- Purpose: supports two plastic covers where they meet above a robot's battery.
- Datum: the top of the steel floor, the robot's centre plane, and the seam between the covers.
- The covers' underside is 328 mm up. They take M4 screws 150 mm to each side, one row 11 mm before the seam and one 11 mm behind.
- The rear cover also hangs on two 5 mm pins until it is screwed down. Its holes are 100 mm to each side, 11 mm behind the seam.
- The floor has M4 threads 196 mm to each side, under the seam.
- The battery, 260 mm wide and reaching 252 mm above the floor with its handles, is lifted 50 mm and drawn out rearward underneath.
- The floor's sides, bent up inside the covers, leave 215 mm of flat floor to each side.
- A hand leans on top with 100 N.
- 200 a year.

The battery has to pass underneath, so there can be no post in the middle. I bend one 40 × 4 mm steel flat bar into a hat with an inside radius of 10 mm. Its legs stand 171 mm from the centre inside, and its top leaves 324 mm below, against 302 mm for the lifted battery.

Even if the legs gave no help in bending, 100 N at mid-span makes 100 × 342/4 = 8.6 N m, or 80 MPa in the 4 mm bar.

The 40 mm width takes both screw rows, 22 mm apart, with 9 mm outside each. Those four holes are tapped M4, and two reamed holes hold the pins. The feet turn outward to 211 mm, where a screwdriver reaches them from above. Their holes are 5.5 mm for M4, which takes up the spread of a bent bar.

The part in build123d (millimetres):

```python
"""Cover arch."""

import math
from collections import namedtuple
from build123d import *

UP = (0, 0, 1)
FRONT = (0, -1, 0)
REAR = (0, 1, 0)
SIDES = (1, -1)  # the robot's left, then its right
ENDS = (Location(), Rot(0, 0, 180))  # front, then rear
FLIP = Rot(180, 0, 0)
CLEAR = {3: 3.4, 4: 4.5, 5: 5.5, 6: 6.6, 8: 9}  # ISO 273, medium
HOLE_PLAY = 1.5  # oversize of the holes in pieces that are screwed to a weldment
STEEL_T = 4
TUB_Z, TUB_X, TUB_Y, CHASSIS_TOP = 24, 200, 135, 235
SHELF_Z = 100
PLATE_TOP = CHASSIS_TOP + STEEL_T
CASTER_X = 162
CASTER_Y = 210
CASTER_PLATE_T = 3
CASTER_HOLES = 48
WHEEL_D, WHEEL_W, WHEEL_X = 150, 40, 174
AXLE_Z = WHEEL_D / 2
RIM_RECESS = 3.5
OUTPUT_X = 204
OUTPUT_CIRCLE = 31.5
HUB_END = WHEEL_X + WHEEL_W - RIM_RECESS
DOWEL_D = 5
DOWEL_L = 10
GEARBOX_L = 84
MOTOR_L = 76
BRAKE_L = 28
GEARBOX_X = OUTPUT_X - GEARBOX_L
MOTOR_X = GEARBOX_X - MOTOR_L
BRAKE_X = MOTOR_X - BRAKE_L
GEARBOX_HOLES = 58
MOTOR_CIRCLE = 70
MOTOR_FLANGE_T = 5
BRAKE_CIRCLE = 46
BRAKE_SUNK = 3.5
ENCODER_EARS = 44
ENCODER_EAR_T = 2
CARRIER_X = 170
CARRIER_T = 36
CARRIER_H = 76
LUG_H = 60
TAIL_H = 24
GUIDE_X = CARRIER_X - CARRIER_T / 2
GUIDE_Y = 66
BUSH_FLANGE_T = 3
SPRING_FITTED = 60
BUFFER_H = 10
CARRIER_TOP = AXLE_Z + CARRIER_H / 2
TAIL_Z = CARRIER_TOP - LUG_H
SPRING_Z = CARRIER_TOP + BUSH_FLANGE_T
SPRING_TOP = SPRING_Z + SPRING_FITTED
TRAVEL = TAIL_Z - (TUB_Z + STEEL_T + BUFFER_H)
BUMP_Z = TAIL_Z + TAIL_H + TRAVEL + BUFFER_H
SKIRT_X = 223
SKIRT_Y = 291
SKIRT_T = 2
SKIRT_SCREW_Y, SKIRT_SCREW_Z = (-40, -170), 222
PANEL_Z = 157
PANEL_HOLES = (222, 60)
PANEL_T = 2
BUMPER_Z = 66
RAIL_WALL = 2.5
CHARGE_Z = 130
CHARGE_HOLES = 120
LIDAR_Y = -236
LIDAR_Z = 190
LIDAR_HOLES = 40
THIN_T = 2
SPACER_X = 140
SPACER_Y = 118
COVER_X = 226
COVER_Y = 298
COVER_T = 3
FLOOR_Z, FRONT_TOP, REAR_TOP = 280, 567, 615
SEAM_Y = (-78, 110)
TIE_Y = -125
TIE_Z = 483
DRAFT = 1  # the walls lean in to leave the forming tool
FLOOR_T = 4
FLOOR_TOP = FLOOR_Z + FLOOR_T
GAP_H = FLOOR_Z - PLATE_TOP
DOT_X, DOT_Z = 121, 313
SONAR_Z = 498
SONAR_Y = -289.5
SONAR_PLATE = (166, 104)
SCANNER_Z = 268
SCANNER_W = 50
SCANNER_BODY = 36
GUARD_BASE = 4
GUARD_WALL = 3.5
GUARD_SCREW_Y = 19
GUARD_SCREW_Z = 291
GUARD_DRAFT = 1
GUARD_W = SCANNER_W + 0.1 + 2 * GUARD_WALL
GUARD_PIN_Z = GUARD_BASE + SCANNER_BODY / 2
GUARD_SEAT = 1.7
CONTROLLER_AT = (-139, 195)
AERIAL_AT = (-115, 262)
REAR_STOP_AT = (155, 185)
TUBE = 25
POST_X = 120
POST_Y = 90
DECK_EAR_X = 182
DECK_EAR_Y = -135
DECK_TOP = FRONT_TOP - COVER_T
COMPUTER_Y = -150
COMPUTER_Z = 440
ARCH_X, ARCH_W, ARCH_R, ARCH_FOOT, ARCH_H = 175, 40, 10, 36, REAR_TOP - COVER_T - FLOOR_TOP
ARCH_SCREW_X, ARCH_PIN_X, ARCH_ROWS = 150, 100, 22
BATTERY_Y = 134
BATTERY_SIZE = (260, 168, 210)
STRAP_Y = 165
STRAP_T = 3
STRAP_FOOT = 26
FAN_X = 55
FAN_Z = 548
FAN_HOLES = 71.5
TOWER_Y = -117
FLANGE_T = 6
FOOT_CIRCLE = 160
CAP_CIRCLE = 76
SHELL_T = 1.5
TOWER_PLATE_T = 3
PILLAR_R, PILLAR_H = 106, 50
SOCKET_PLATE_Z = DECK_TOP + PILLAR_H
LAMPS = 5
LAMP_R = 125
HOLDER_HOLES = 44
HEAD_Z = 1569
HEAD_TOP = 1700
WINDOWS = 6
BEZEL_AT = 162
BOARD_T = 1.6
BOARD_PITCH = (70, 70)
BOARD_X = 87
BOARD_Z = 148
BOARD_PILLAR = 14
BOARD_HOLES = [(k * BOARD_PITCH[0], e * BOARD_PITCH[1] / 2) for k in (-1, 0, 1) for e in (-1, 1)]
RAIL_X = -11
RAIL_Z = 159
RAIL_L = 270


def at(x, y, z, normal=UP, across=None):
    """A place whose z axis is the normal."""
    return Location(Plane((x, y, z), x_dir=across or ((0, 1, 0) if abs(normal[0]) > 0.9 else (1, 0, 0)), z_dir=normal))


def grid(home, dx, dy, z=0):
    """The corners of a rectangle about a place."""
    return [home * Pos(x, y, z) for x in sorted({-dx / 2, dx / 2}) for y in sorted({-dy / 2, dy / 2})]


def ring(home, radius, count, z=0, start=0):
    """Places round a circle, the first toward -y."""
    return [home * Rot(0, 0, start + 360 * k / count) * Pos(0, -radius, z) for k in range(count)]


def both_ends(places):
    return [end * place for end in ENDS for place in places]


def on_cover(wall, along, z, depth=0):
    """A place on the outside of the module's leaning wall: "front", "rear", or a side (1 or -1)."""
    turn, reach = {"front": (0, COVER_Y), "rear": (180, COVER_Y), 1: (90, COVER_X), -1: (-90, COVER_X)}[wall]
    return Rot(0, 0, turn) * Pos(along, -reach, FLOOR_Z) * Rot(90 - DRAFT, 0, 0) * Pos(0, z - FLOOR_Z, -depth)


AXLES = [at(0, 0, AXLE_Z, (s, 0, 0)) for s in SIDES]
GUIDES = [Pos(s * GUIDE_X, 0, 0) * end * Pos(0, GUIDE_Y, 0) for s in SIDES for end in ENDS]  # left rear, left front, right rear, right front
PERCHES = [g * Pos(0, TUB_Y - STEEL_T - GUIDE_Y, BUMP_Z) for g in GUIDES]
CASTERS = grid(Pos(0, 0, SHELF_Z), 2 * CASTER_X, 2 * CASTER_Y)
SPACERS = [Pos(s * SPACER_X, k * SPACER_Y, PLATE_TOP) for s in SIDES for k in (-1, 0, 1)]
PANEL = at(0, SKIRT_T + PANEL_T - SKIRT_Y, PANEL_Z, FRONT)
CHARGER = at(0, SKIRT_Y - SKIRT_T, CHARGE_Z, REAR)
LIDARS = both_ends([Pos(0, LIDAR_Y, LIDAR_Z)])
BOARD = at(BOARD_X, STEEL_T - TUB_Y - BOARD_PILLAR, BOARD_Z, FRONT)
DIN_RAIL = at(RAIL_X, TUB_Y, RAIL_Z, REAR, (-1, 0, 0))
TOWER = Pos(0, TOWER_Y, 0)
FOOT = TOWER * Pos(0, 0, DECK_TOP)
SOCKET_PLATE = TOWER * Pos(0, 0, SOCKET_PLATE_Z)
HEAD, COLUMN_CAP, LID = (TOWER * Pos(0, 0, z) for z in (HEAD_Z, HEAD_Z - FLANGE_T, HEAD_TOP - SHELL_T))
BALLAST_PLATE = at(0, TOWER_Y - POST_Y - TUBE / 2, FLOOR_TOP, FRONT)
SONAR = at(0, SONAR_Y, SONAR_Z, FRONT)
SONAR_STANDS = TOWER_Y - POST_Y - TUBE / 2 - FLOOR_T - SONAR_Y
ARCH, STRAP, TRAY = Pos(0, SEAM_Y[1], FLOOR_TOP), Pos(0, STRAP_Y, FLOOR_TOP), Pos(0, BATTERY_Y, FLOOR_TOP)
GUARDS = [on_cover(s, 0, SCANNER_Z) * Rot(0, 0, 90 - 90 * s) for s in SIDES]
TIES = [on_cover(s, s * TIE_Y, TIE_Z, COVER_T) * Rot(0, 0, 90 - 90 * s) for s in SIDES]
ARCH_PINS = grid(ARCH * Pos(0, ARCH_ROWS / 2, 0), 2 * ARCH_PIN_X, 0, ARCH_H + FLOOR_T - DOWEL_L)
FANS = [on_cover("rear", s * FAN_X, FAN_Z, COVER_T) for s in SIDES]
CRADLE, AERIAL, REAR_STOP = (Pos(*spot, REAR_TOP) for spot in (CONTROLLER_AT, AERIAL_AT, REAR_STOP_AT))
HOLDERS = ring(SOCKET_PLATE, LAMP_R, LAMPS, TOWER_PLATE_T, start=180)
BEZELS = ring(HEAD, BEZEL_AT, WINDOWS, TOWER_PLATE_T)
PILLARS = ring(FOOT, PILLAR_R, LAMPS)
EARTHS = [*[Pos(-75, y, FLOOR_TOP) for y in (25, 10, -5)], *ring(FOOT, 72, 1, FLANGE_T, start=-120), ring(SOCKET_PLATE, 85, 1, start=-135)[0] * FLIP]  # paint is masked under the lugs
Unit = namedtuple("Unit", "place size holes sockets")
FOOT_T = 3
DRIVER = Unit(at(-64, -TUB_Y, 155, FRONT), (116, 90, 34), (128, 56), {
    "plus": (-44, 28), "minus": (-24, 28), "left motor": (24, -28), "right motor": (-24, -28), "counts": (0, 28), "bus": (24, 10), "stop": (-44, 0)})
COMPUTER = Unit(at(-POST_X - TUBE / 2 - FLOOR_T, COMPUTER_Y, COMPUTER_Z, (-1, 0, 0), UP), (146, 92, 48), (158, 74), {
    "power": (55, -20), "driver": (-33, 25), "board": (-11, 25), "front lidar": (11, 25), "service": (33, 25), "rear lidar": (55, 25),
    "router": (-55, 25), "battery": (-44, -20)})
EDGE_COUPLER = Unit(Pos(52, -230, SHELF_Z + STEEL_T) * Rot(0, 0, 90), (44, 20, 14), (56, 0), {"edge": (11, 0), "relay": (-11, 0)})
INVERTER = Unit(Pos(0, TOWER_Y, FLOOR_TOP), (190, 126, 62), (202, 100), {"plus": (75, -20), "minus": (75, 25), "mains": (-75, -35), "earth": (-75, 35)})
ROUTER = Unit(Pos(-180, TOWER_Y, FLOOR_TOP) * Rot(0, 0, 90), (96, 64, 28), (108, 0), {"link": (32, 14), "left scanner": (32, -14), "right scanner": (8, 14), "dock": (-24, -18), "aerial": (-24, 0)})
LAMP_CONTACTORS = [Unit(Pos(174, y, FLOOR_TOP) * Rot(0, 0, 90), (52, 40, 56), (64, 0), {"in": (15, 10), "out": (-15, 10), "control": (0, -10)}) for y in (-136, -214)]
MAIN_FUSE = Unit(Pos(176, -58, FLOOR_TOP) * Rot(0, 0, 90), (52, 40, 30), (64, 0), {"in": (16, 0), "base": (-15, 10), "lamps": (-15, -10)})
BATTERY = Unit(TRAY * Pos(0, 0, THIN_T), BATTERY_SIZE, None, {"plus": (95, -62), "minus": (-95, -62), "inverter": (-70, -62), "remote": (0, -62),
                                                              "charge": (70, -62), "data": (-24, -62), "release": (24, -62)})
CHARGE_POST, FUSE_POST_X = Pos(*BATTERY.sockets["charge"], BATTERY_SIZE[2]), 12
CHARGE_FUSE = Unit(BATTERY.place * CHARGE_POST * Pos(-FUSE_POST_X, 0, 0), (44, 20, 14), None, {"in": (-FUSE_POST_X, 0)})
BALLASTS = [Unit(BALLAST_PLATE * Pos(50 * (k - 2), 82, FLOOR_T) * Rot(0, 0, 90), (126, 40, 26), (138, 0), {"in": (-45, -9), "on": (-45, 9), "lamp": (40, 0)}) for k in range(LAMPS)]


def feet(*units):
    return [place for unit in units for place in grid(unit.place, *unit.holes, FOOT_T)]


Screws = namedtuple("Screws", "standard d length places")
CAP, BUTTON, SUNK = "ISO4762", "ISO7380", "ISO10642"
BOLT_SQUARE = MOTOR_CIRCLE / math.sqrt(2)
BRAKE_HOLES, ENCODER_HOLES = ring(Location(), BRAKE_CIRCLE / 2, 3, start=90), grid(Location(), 0, ENCODER_EARS)
OUTPUT_HOLES = ring(Location(), OUTPUT_CIRCLE / 2, 4, start=45)
WASHER_T, LUG_T = 1, 1
SCREWS = {
    "Caster screw": Screws(CAP, 6, 12, [p * FLIP for c in CASTERS for p in grid(c, CASTER_HOLES, CASTER_HOLES, -CASTER_PLATE_T)]),
    "Gearbox screw": Screws(CAP, 5, 20, [p for a in AXLES for p in grid(a, GEARBOX_HOLES, GEARBOX_HOLES, CARRIER_X)]),
    "Motor screw": Screws(CAP, 4, 12, [p * FLIP for a in AXLES for p in grid(a, BOLT_SQUARE, BOLT_SQUARE, GEARBOX_X - MOTOR_FLANGE_T)]),
    "Brake screw": Screws(CAP, 3, 30, [a * p * Pos(0, 0, BRAKE_X + BRAKE_SUNK) * FLIP for a in AXLES for p in BRAKE_HOLES]),
    "Encoder screw": Screws(BUTTON, 3, 6, [a * p * Pos(0, 0, BRAKE_X - ENCODER_EAR_T) * FLIP for a in AXLES for p in ENCODER_HOLES]),
    "Wheel screw": Screws(BUTTON, 5, 16, [a * p * Pos(0, 0, HUB_END) for a in AXLES for p in OUTPUT_HOLES]),
    "Lower rod screw": Screws(BUTTON, 8, 16, [g * Pos(0, 0, TUB_Z) * FLIP for g in GUIDES]),
    "Upper rod screw": Screws(BUTTON, 8, 16, [g * Pos(0, 0, SPRING_TOP + STEEL_T) for g in GUIDES]),
    "Perch screw": Screws(CAP, 6, 12, [p * at(0, STEEL_T, z, REAR) for p in PERCHES for z in (22, SPRING_TOP - BUMP_Z - 18)]),
    "Driver screw": Screws(CAP, 4, 8, feet(DRIVER)),
    "Computer screw": Screws(CAP, 4, 8, feet(COMPUTER)),
    "Coupler screw": Screws(CAP, 4, 8, feet(EDGE_COUPLER)),
    "Rail screw": Screws(BUTTON, 4, 6, grid(DIN_RAIL, RAIL_L - 50, 0, 1)),
    "Board screw": Screws(BUTTON, 3, 6, [BOARD * Pos(x, y, BOARD_T) for x, y in BOARD_HOLES]),
    "Lidar screw": Screws(BUTTON, 3, 8, [p * FLIP for lidar in LIDARS for p in grid(lidar, LIDAR_HOLES, LIDAR_HOLES, -THIN_T)]),
    "Lidar bracket screw": Screws(BUTTON, 4, 6, [p * FLIP for lidar in LIDARS for p in grid(lidar, 104, 36, CHASSIS_TOP - THIN_T - LIDAR_Z)]),
    "Lower spacer screw": Screws(CAP, 8, 16, [p * Pos(0, 0, -STEEL_T) * FLIP for p in SPACERS]),
    "Upper spacer screw": Screws(CAP, 8, 16, [p * Pos(0, 0, GAP_H + FLOOR_T) for p in SPACERS]),
    "Top plate screw": Screws(BUTTON, 6, 12, both_ends(grid(Pos(0, -192, PLATE_TOP), 2 * TUB_X - 38, 70))),
    "Skirt screw": Screws(BUTTON, 4, 8, both_ends([at(s * SKIRT_X, y, SKIRT_SCREW_Z, (s, 0, 0)) for s in SIDES for y in SKIRT_SCREW_Y])),
    "Bumper nose screw": Screws(BUTTON, 4, 8, both_ends(grid(at(0, -SKIRT_Y - RAIL_WALL, BUMPER_Z, FRONT), 100, 0))),
    "Bumper side screw": Screws(BUTTON, 4, 8, both_ends([at(s * (SKIRT_X + RAIL_WALL), y, BUMPER_Z, (s, 0, 0)) for s in SIDES for y in (-95, -165)])),
    "Panel screw": Screws(BUTTON, 3, 6, grid(PANEL, *PANEL_HOLES, PANEL_T + SKIRT_T)),
    "Charger screw": Screws(BUTTON, 4, 10, grid(CHARGER, CHARGE_HOLES, 0, SKIRT_T)),
    "Floor unit screw": Screws(CAP, 4, 8, feet(INVERTER, ROUTER, *LAMP_CONTACTORS, MAIN_FUSE)),
    "Ballast screw": Screws(CAP, 4, 8, feet(*BALLASTS)),
    "Earth screw": Screws(CAP, 4, 6, [p * Pos(0, 0, LUG_T) for p in EARTHS]),
    "Charge fuse screw": Screws(CAP, 4, 16, [CHARGE_FUSE.place * Pos(FUSE_POST_X, 0, CHARGE_FUSE.size[2])]),
    "Strap screw": Screws(CAP, 4, 8, grid(STRAP, BATTERY_SIZE[0] + STRAP_FOOT + 10, 0, STRAP_T)),
    "Arch foot screw": Screws(CAP, 4, 10, grid(ARCH, 2 * ARCH_X + ARCH_FOOT + 6, 0, FLOOR_T)),
    "Sonar plate screw": Screws(BUTTON, 4, 8, grid(SONAR, SONAR_PLATE[0] + 26, 40, THIN_T - SONAR_STANDS)),
    "Deck screw": Screws(SUNK, 6, 20, grid(FOOT, 170, 2 * POST_Y)),
    "Column foot screw": Screws(CAP, 6, 16, ring(FOOT, FOOT_CIRCLE / 2, 6, FLANGE_T, start=30)),
    "Head screw": Screws(CAP, 6, 10, ring(HEAD, CAP_CIRCLE / 2, 6, TOWER_PLATE_T, start=30)),
    "Front cover screw": Screws(BUTTON, 4, 10, [on_cover("front", s * DOT_X, DOT_Z, -WASHER_T) for s in SIDES]),
    "Rear cover screw": Screws(BUTTON, 4, 10, [on_cover("rear", s * DOT_X, DOT_Z, -WASHER_T) for s in SIDES]),
    "Cover deck screw": Screws(BUTTON, 4, 10, [Pos(s * x, y, FRONT_TOP + WASHER_T) for x, y in ((DECK_EAR_X, DECK_EAR_Y), (138, -5)) for s in SIDES]),
    "Cover arch screw": Screws(BUTTON, 4, 10, grid(Pos(0, SEAM_Y[1], REAR_TOP), 2 * ARCH_SCREW_X, ARCH_ROWS, WASHER_T)),
    "Cover side screw": Screws(BUTTON, 4, 10, [on_cover(s, s * 80, GUARD_SCREW_Z, -WASHER_T) for s in SIDES]),
    "Cover tie screw": Screws(BUTTON, 4, 10, [t * Pos(0, 0, COVER_T + WASHER_T) for t in TIES]),
    "Guard screw": Screws(BUTTON, 4, 10, [on_cover(s, y, GUARD_SCREW_Z, -GUARD_SEAT) for s in SIDES for y in (-GUARD_SCREW_Y, GUARD_SCREW_Y)]),
    "Scanner screw": Screws(BUTTON, 4, 12, [g * at(e * (GUARD_W / 2 + (GUARD_PIN_Z - GUARD_BASE + 4) * math.tan(math.radians(GUARD_DRAFT))), 0, GUARD_PIN_Z, (e, 0, 0)) for g in GUARDS for e in (-1, 1)]),
    "Fan screw": Screws(BUTTON, 4, 35, [p for f in FANS for p in grid(f, FAN_HOLES, FAN_HOLES, COVER_T)]),
    "Cradle screw": Screws(BUTTON, 4, 12, grid(CRADLE, 60, 0, 3)),
    "Socket plate screw": Screws(BUTTON, 4, 10, [p * Pos(0, 0, PILLAR_H + TOWER_PLATE_T) for p in PILLARS]),
    "Lamp holder screw": Screws(BUTTON, 3, 8, [p for h in HOLDERS for p in grid(h, HOLDER_HOLES, 0, 4)]),
    "Bezel screw": Screws(BUTTON, 4, 8, [p * FLIP for b in BEZELS for p in grid(b * Pos(0, 12.5, 0), 64, 0, -TOWER_PLATE_T)]),
    "Lid screw": Screws(BUTTON, 4, 6, ring(LID, BEZEL_AT - 12.5, WINDOWS, SHELL_T)),
}


def holes(places, d, home, reach=14):
    """Through holes in the piece that stands at home."""
    with Locations(*[home.inverse() * place for place in places]):
        Cylinder(d / 2, 2 * reach, mode=Mode.SUBTRACT)


def clearance(home, *names, reach=14, wide=False):
    for name in names:
        holes(SCREWS[name].places, SCREWS[name].d + HOLE_PLAY if wide else CLEAR[SCREWS[name].d], home, reach)


def tapped(home, *names, reach=14):
    for name in names:
        holes(SCREWS[name].places, SCREWS[name].d, home, reach)


def bent(plane, thickness, radius, *middle):
    """The section of a bent sheet, from the corners of its middle line and the inside radius."""
    with BuildSketch(plane) as section:
        with BuildLine():
            FilletPolyline(*middle, radius=radius + thickness / 2)
        trace(line_width=thickness)
    return section.sketch


x, low, top = ARCH_X - FLOOR_T / 2, FLOOR_T / 2, ARCH_H - FLOOR_T / 2
with BuildPart() as arch:
    extrude(bent(Plane.XZ, FLOOR_T, ARCH_R, (-ARCH_X - ARCH_FOOT, low), (-x, low), (-x, top), (x, top), (x, low), (ARCH_X + ARCH_FOOT, low)), ARCH_W / 2, both=True)
    tapped(ARCH, "Cover arch screw")
    holes(ARCH_PINS, DOWEL_D, ARCH)
    clearance(ARCH, "Arch foot screw", wide=True)

result = arch.part
```
